Every axis of a claw crane is turned by a small motor through a worm and this wheel, at 20:1. The worm is brass, module 1, right-hand, single start, with an 11 mm pitch diameter and a 5.2° lead angle; its axis is 15.5 mm from the wheel's shaft. The wheel sits on a 6 mm shaft and is driven by a spring pin, 2 mm thick and 12 mm long. From the mounting plate's inner face, the worm's axis is 23 mm away, and a bearing bush stands out 2 mm toward the wheel. The shaft has its pin hole 12 mm from the plate. Torque is 0.25 N m lasting and 0.45 N m at peak, at 190 rpm, in grease and with frequent starts. It should run quietly. Quantity: 600 a year.

Against a brass worm I choose acetal, which runs quietly and wears well in light grease. At 600 a year a mould isn't worth its price, so the blank is turned and reamed, then hobbed on its bore.

A single-start worm and 20:1 give 20 teeth, a pitch diameter of 20 mm and the 15.5 mm centre distance. The teeth follow the 5.2° lead and are straight across their 8 mm face, so a small shift along the shaft does no harm. They are thinned for 0.2 mm of backlash.

At peak the teeth carry 0.45 / 0.010 = 45 N. Contact with a worm is local, so wear is to be tested.

The 14 mm hub extends to 20.7 mm from the teeth's middle. It ends 0.3 mm from the bush and so limits end play. The pin crosses it at 11 mm. Pressure there is about 50 N on 3 x 2 mm at each side, or 8 MPa.

The model, in CadQuery:

```python
"""Worm gear. The origin is in the middle of the teeth; the hub points down, toward the plate, whose inner face lies at z = -23."""

import math
import cadquery as cq

PLATE = 2
SHAFT_D = 6
PIN_D = 2
BUSH_L = 6
BUSH_FLANGE = (14, 2)
END_PLAY = 0.3
MODULE = 1
TEETH = 20
GEAR_W = 8
GEAR_HUB_D = 14
BACKLASH = 0.2
WORM_D = 11
LEAD_ANGLE = math.degrees(math.atan(MODULE / WORM_D))
GEAR_IN = 23  # from a plate's inner face to the gear's middle
GEAR_REACH = GEAR_IN - (BUSH_L - BUSH_FLANGE[1] - PLATE) - END_PLAY
GEAR_PIN = 11


def polar(radius, angle):
    return radius * math.cos(math.radians(angle)), radius * math.sin(math.radians(angle))


def gear_outline(workplane):
    """Involute teeth of 20 degrees, one on +x."""
    pitch = MODULE * TEETH / 2
    base, root, tip = pitch * math.cos(math.radians(20)), pitch - 1.25 * MODULE, pitch + MODULE

    def involute(r):
        a = math.acos(min(base / r, 1))
        return math.degrees(math.tan(a) - a)

    def at(r, side, turn):
        half = 90 / TEETH - math.degrees(BACKLASH / 2 / pitch) + involute(pitch) - involute(r)
        return polar(r, turn + side * half)

    outline = workplane.moveTo(*at(root, -1, 0))
    for k in range(TEETH):
        turn = 360 * k / TEETH
        outline = (
            outline.lineTo(*at(base, -1, turn))
            .threePointArc(at(pitch, -1, turn), at(tip, -1, turn))
            .lineTo(*at(tip, 1, turn))
            .threePointArc(at(pitch, 1, turn), at(base, 1, turn))
            .lineTo(*at(root, 1, turn))
        )
        if k < TEETH - 1:
            outline = outline.lineTo(*at(root, -1, 360 * (k + 1) / TEETH))
    return outline.close()


twist = math.degrees(GEAR_W * math.tan(math.radians(LEAD_ANGLE)) / (MODULE * TEETH / 2))
teeth = (
    gear_outline(cq.Workplane("XY", origin=(0, 0, -GEAR_W / 2)))
    .twistExtrude(GEAR_W, twist)
    .rotate((0, 0, 0), (0, 0, 1), -twist / 2)
)
hub = cq.Workplane("XY", origin=(0, 0, -GEAR_REACH)).circle(GEAR_HUB_D / 2).extrude(GEAR_REACH - GEAR_W / 2)
bore = cq.Workplane("XY").circle(SHAFT_D / 2).extrude(GEAR_REACH, both=True)
pin = cq.Workplane("YZ").center(0, -GEAR_PIN).circle(PIN_D / 2).extrude(GEAR_HUB_D, both=True)

result = teeth.union(hub).cut(bore).cut(pin)
```
